- Task: lock a sliding rail to a machine base at any point of its 65.4 mm travel along y, without pushing on the rail's guides.
- Datum: where the hand-turned M8 clamp screw's axis meets the base's outer end face; x outward, z up, mm.
- The screw presses inward on that face, with up to 600 N.
- The base has a slot along y, open from x −39 to −28.  The deck there lies between z −3.5 and 8.5, but only up to z 4 over part of the travel.
- The rail's flank is the plane y 8, with M4 threads at x −26 and −10, z 24.5.
- A table covers everything from z 35.5 up.
- Indoor use; 150 a year.

If the screw only pushed on the base, its 600 N would go back through the rail into the guides. The block is therefore a C-clamp: the screw presses on the end face, and a jaw in the slot pulls the other way.

It is milled from 6061, 16 mm thick, and anodised. The lug holds 12 mm of M8 thread. The jaw is 10 mm thick, which leaves 1 mm of play in the slot, and reaches down to z −2.5 so that it still bears where the deck is thin. There the force acts about 13 mm below the jaw's root: 600 × 13 / (16 × 10²/6) = 29 MPa, low for this alloy. A bar 20 mm high joins lug and jaw and ends 1.5 mm under the table. Two counterbored M4 holes fix it to the rail's flank.

The part in FreeCAD (millimetres):

```python
"""Lock block. A clamp: screw and jaw squeeze the end of the base between them, so that no thrust reaches the rail's guides.
Origin: on the lock screw's axis, where it leaves the block toward the base's end face. This is 1 mm outside that face, so x in the brief is x here plus 1."""

import FreeCAD as App
import Part
from FreeCAD import Vector

CLEAR = {3: 3.4, 4: 4.5, 5: 5.5, 6: 6.6}
CAP_D = {3: 5.5, 4: 7, 5: 8.5, 6: 10}
BASE_Z = 40
BASE_H = 88
DECK_Z = BASE_Z + BASE_H
RAIL_H = 27
RAIL_TOP = DECK_Z + RAIL_H
GROOVE_H = 1
TAPE_Z = RAIL_TOP - GROOVE_H
LOCK_X, LOCK_Z, LOCK_T, LOCK_SCREWS_X, LOCK_SCREW_Z = 369, 119.5, 16, (342, 358), 144
LOCK_D = 8
LOCK_LUG = 12
JAW_X, JAW_T, JAW_Z = 340, 10, 117  # the lock's counter jaw runs in a slot of the deck
LEFT = Vector(-1, 0, 0)
FRONT = Vector(0, -1, 0)


def drill(shape, points, way, d, depth):
    """Holes that open that way at the points."""
    for point in points:
        shape = shape.cut(Part.makeCylinder(d / 2, depth, point, way * -1))
    return shape


def counterbore(shape, points, way, m, depth, sink):
    shape = drill(shape, points, way, CLEAR[m], depth)
    return drill(shape, points, way, CAP_D[m] + (0.5 if m == 3 else 1), sink)


def plate(points, thickness):
    """A plate through the corners in XZ, centred on y = 0; a third number rounds that corner."""
    corners = [Vector(p[0], -thickness / 2, p[1]) for p in points]
    face = Part.Face(Part.makePolygon(corners + corners[:1]))
    solid = face.extrude(Vector(0, thickness, 0))
    for x, z, radius in (p for p in points if len(p) == 3):
        edges = [e for e in solid.Edges if e.CenterOfMass.distanceToPoint(Vector(x, 0, z)) < 1e-3]
        solid = solid.makeFillet(radius, edges)
    return solid


top, jaw, toe = TAPE_Z - 0.5 - LOCK_Z, JAW_X - LOCK_X, JAW_Z - LOCK_Z
part = plate([(0, -LOCK_D, 2), (LOCK_LUG, -LOCK_D, 2), (LOCK_LUG, top), (jaw - JAW_T, top), (jaw - JAW_T, toe, 2), (jaw, toe), (jaw, top - 20, 3.5), (0, top - 20, 3.5)], LOCK_T)
part = drill(part, [Vector(0, 0, 0)], LEFT, LOCK_D, LOCK_LUG)
part = counterbore(part, [Vector(x - LOCK_X, -LOCK_T / 2, LOCK_SCREW_Z - LOCK_Z) for x in LOCK_SCREWS_X], FRONT, 4, LOCK_T, 4)

result = part.removeSplitter()
Part.show(result)
```
